- Upper half of the housing round a drone's motor, at the end of its arm.
- Datum: the motor's axis at the joint with the lower half, which is also the arm's axis.
- Lower half: 106 mm round at the joint, with a neck towards the arm. Four ribs inside it stand 1 mm above the joint, out to radius 51.2 mm.
- Arm tube: 35 x 33 mm, its end 112 mm from the motor's axis.
- Motor: 87 mm across, turning, from z 4 to z 32. It is lowered in from above with its mount, which reaches to radius 42 mm.
- A turning rain disc, 103 mm across, starts at z 32. Cooling air must get out under it.
- Thrust of 55 N is passed on to the tube by both halves together.
- 3,000 a year, outdoors.

A blended shape from a round barrel to a 35 mm neck, 3,000 times a year, is work for a mould. Glass-filled nylon with 1.6 mm walls keeps this weight low at the arm's end, and it is painted outside.

- The mouth is 90 mm across. It passes the motor and its mount and leaves 1.5 mm round the turning bell.
- A lip rises 2 mm round the mouth, so water on the housing runs off outward. It ends 9 mm below the rain disc, which overhangs it by about 5 mm and leaves the air its way out.
- Half a sleeve, 32.7 mm across, runs 32 mm into the arm tube and is bonded there. With its lower partner it carries 55 N x 112 mm = 6.2 N m at about 5 MPa.
- The neck ends flush with the tube.
- Nothing inside undercuts, so the mould opens straight up.

CAD program (CadQuery, mm):

```python
"""Pod top."""

import cadquery as cq

TUBE_D, TUBE_WALL, GLUE = 35, 1, 0.15
SLEEVE_D = TUBE_D - 2 * TUBE_WALL - 2 * GLUE
POD_WALL, POD_BLEND = 1.6, 18
POD_TOP = [(53, 0), (52.2, 9), (49.6, 17), (44, 25), (33, 32)]  # radius, height
NECK = [  # distance from the motor, half width, height
    (112, 17.5, 17.5), (97, 18.4, 17.6), (82, 21, 17.8), (67, 25.5, 18),
    (52, 32, 18.2), (37, 39.5, 18.3), (22, 44, 18.3)]
NECK_END, POD_PLUG = NECK[0][0], 32
POD_RIM, POD_LIP, POD_MOUTH = 21, 23, 45


def pod(wall=0):
    """The barrel with its blended neck; with a wall, the room inside."""
    rows = [(r, -z) for r, z in POD_TOP[:0:-1]] + POD_TOP
    curve = cq.Edge.makeSpline([cq.Vector(r, 0, z) for r, z in rows])
    points = [
        curve.positionAt(i / 16) + curve.tangentAt(i / 16).cross(cq.Vector(0, 1, 0)) * wall
        for i in range(17)
    ]
    points = [(p.x, p.z) for p in points]
    barrel = (
        cq.Workplane("XZ")
        .spline(points)
        .lineTo(0, points[-1][1])
        .lineTo(0, points[0][1])
        .close()
        .revolve(360, (0, 0), (0, 1))
    )
    neck = cq.Solid.makeLoft([
        cq.Wire.makeEllipse(
            half_width - wall, height - wall - 0.001,
            cq.Vector(-x, 0, 0), cq.Vector(1, 0, 0), cq.Vector(0, 1, 0),
        )
        for x, half_width, height in NECK
    ])
    return (
        barrel.union(cq.Workplane(obj=neck))
        .faces("%REVOLUTION")
        .edges("%BSPLINE")
        .filter(lambda e: e.Center().x < 0)
        .fillet(POD_BLEND + wall)
    )


def pod_form(wall):
    """The top half of the pod, with the plug that goes into the tube; with a wall, its room."""
    body = pod(wall)
    if wall:
        body = body.intersect(cq.Workplane().box(2 * (NECK_END - 3), 200, 200))
    plug = (
        cq.Workplane("YZ", origin=(3 * bool(wall) - NECK_END, 0, 0))
        .circle(SLEEVE_D / 2 - wall)
        .extrude(-(POD_PLUG + 4 * bool(wall)))
    )
    half = cq.Workplane().box(400, 200, POD_RIM - wall, centered=(True, True, False))
    return body.union(plug).intersect(half)


lip = (
    cq.Workplane(origin=(0, 0, POD_RIM))
    .circle(POD_MOUTH + POD_WALL)
    .extrude(POD_LIP - POD_RIM)
)
mouth = cq.Solid.makeCone(
    POD_MOUTH + 0.1, POD_MOUTH, POD_LIP - POD_RIM + POD_WALL,
    pnt=cq.Vector(0, 0, POD_RIM - POD_WALL),
)

result = (
    pod_form(0)
    .union(lip)
    .cut(pod_form(POD_WALL))
    .cut(cq.Workplane(obj=mouth))
)
```
